This shaft takes torque from a gearbox's last gear to a robot's driving wheel. Positions are in mm from the inboard face of a frame rail, outboard positive.

- Bearings: 10 mm round bore, from -38 to -32, with its inner ring to be a press fit; 12.7 mm hexagon bore, from -1.6 to 6.4 and from 92.4 to 100.4.
- The gear, with a hexagon bore for a 12.7 mm shaft, lies from -15 to -1.9 and must not creep inboard.
- Two wheel hubs with the same bore slide on between the hexagon bearings.
- From -29.5 to -17.5 a neighbouring gear leaves only 7.8 mm of radius.
- Torque 16.3 N m at most, reversing; 628 rpm. The wheel, at 40.5, loads the shaft sideways with up to 340 N.
- The gearbox is greased; the wheel end meets carpet dust.
- Two are needed a year.

A 12.65 mm hexagon drives gear and hubs without keys and fits both outer bearings directly. Its corners reach 7.30 mm, so it passes the neighbouring gear by about 0.5 mm. Torsion is about 43 MPa and bending, 340 x 0.094 / 4 = 8 N m, about 38 MPa, which 42CrMo4 takes easily.

The shaft starts as round bar. The lathe cuts a 10.01 mm journal, 6 mm long, for the press fit, and the hexagon is then milled over 132 mm. Its shoulder stands against the inboard bearing. Left whole, the hexagon's corners would overhang that bearing's inner ring, 13.8 mm across, by 0.4 mm a side and could rub on its shield. So the first 1 mm from the shoulder is turned to 13.2 mm across, along with the journal.

A groove 1.25 mm wide and 10 mm across at its floor takes a retaining clip at the gear's inboard face. The torque leaves the gear outboard, so the groove carries none of it. The clip also keeps the shaft from moving outboard, through the gear and the next bearing's inner ring. The corners of the far end are chamfered, so that bearings and hubs slide on. A full 12.7 mm hexagon would have no play in the bearings' 12.7 mm bores, so this one is milled to between 12.62 and 12.67 mm across the flats, 0.03 to 0.08 mm under size.

The model, in build123d:

```python
"""Output shaft. z = 0 is the shoulder, at -32 from the rail's face, and z points inboard."""

import math
from build123d import *

HEX = 12
INCH_HEX = 12.7                         # 1/2 inch hexagon
SHAFT_HEX = INCH_HEX - 0.05             # slides through the bearings; 12.62 to 12.67
EDGE = 0.5                              # lead-in chamfer
BALL = (10, 22, 6, 13.8, 0, 0)          # 6900
JOURNAL_D, JOURNAL_L = BALL[0] + 0.01, BALL[2]      # k6
SHOULDER_D, SHOULDER_L = 13.2, 1        # keeps the corners off the bearing's shield
BOX_ROOM = 32
CLIP_AT = 15
CLIP_D = 10
CLIP_GROOVE = 1.25
OUTPUT_L = 132
BOTTOM = (Align.CENTER, Align.CENTER, Align.MIN)
CUT = Mode.SUBTRACT


def hexagon(af, z=0):
    with BuildSketch(Plane.XY.offset(z), mode=Mode.PRIVATE) as section:
        RegularPolygon(af / 2, 6, major_radius=False)
    return section.sketch


def over_corners(af):
    """The radius over a hexagon's corners."""
    return af / math.sqrt(3)


def half_section(points):
    """The half section (r, z) of a turned piece, to be revolved about z."""
    with BuildSketch(Plane.XZ, mode=Mode.PRIVATE) as section:
        with BuildLine():
            Polyline(points, close=True)
        make_face()
    return section.sketch


def spacer(d, bore, length):
    with BuildPart(mode=Mode.PRIVATE) as ring:
        Cylinder(d / 2, length, align=BOTTOM)
        Cylinder(bore / 2, length, align=BOTTOM, mode=CUT)
    return ring.part


JOURNAL = [(JOURNAL_D / 2 - EDGE, JOURNAL_L), (JOURNAL_D / 2, JOURNAL_L - EDGE), (JOURNAL_D / 2, 0)]
SHOULDER = [(SHOULDER_D / 2, 0), (SHOULDER_D / 2, -SHOULDER_L)]
LEAD_IN = [(over_corners(SHAFT_HEX) - 1, 0), (over_corners(SHAFT_HEX) + 1, -2)]      # the chamfer on a plain end


def hex_shaft(af, length, top, bottom):
    """A hexagon from z = 0 down; each end is turned to an outline that starts at its tip."""
    outline = [(0, top[0][1]), *top, (af, top[-1][1])]
    outline += [(r, -length - z) for r, z in [(af, bottom[-1][1]), *bottom[::-1], (0, bottom[0][1])]]
    with BuildPart(mode=Mode.PRIVATE) as shaft:
        extrude(hexagon(af, JOURNAL_L), -length - 2 * JOURNAL_L)
        revolve(half_section(outline), Axis.Z, mode=Mode.INTERSECT)
    return shaft.part


with BuildPart() as shaft:
    add(hex_shaft(SHAFT_HEX, OUTPUT_L, JOURNAL + SHOULDER, LEAD_IN))
    with Locations((0, 0, CLIP_AT - BOX_ROOM)):     # DIN 6799 groove
        add(spacer(2 * HEX, CLIP_D, CLIP_GROOVE), mode=CUT)

result = shaft.part
```
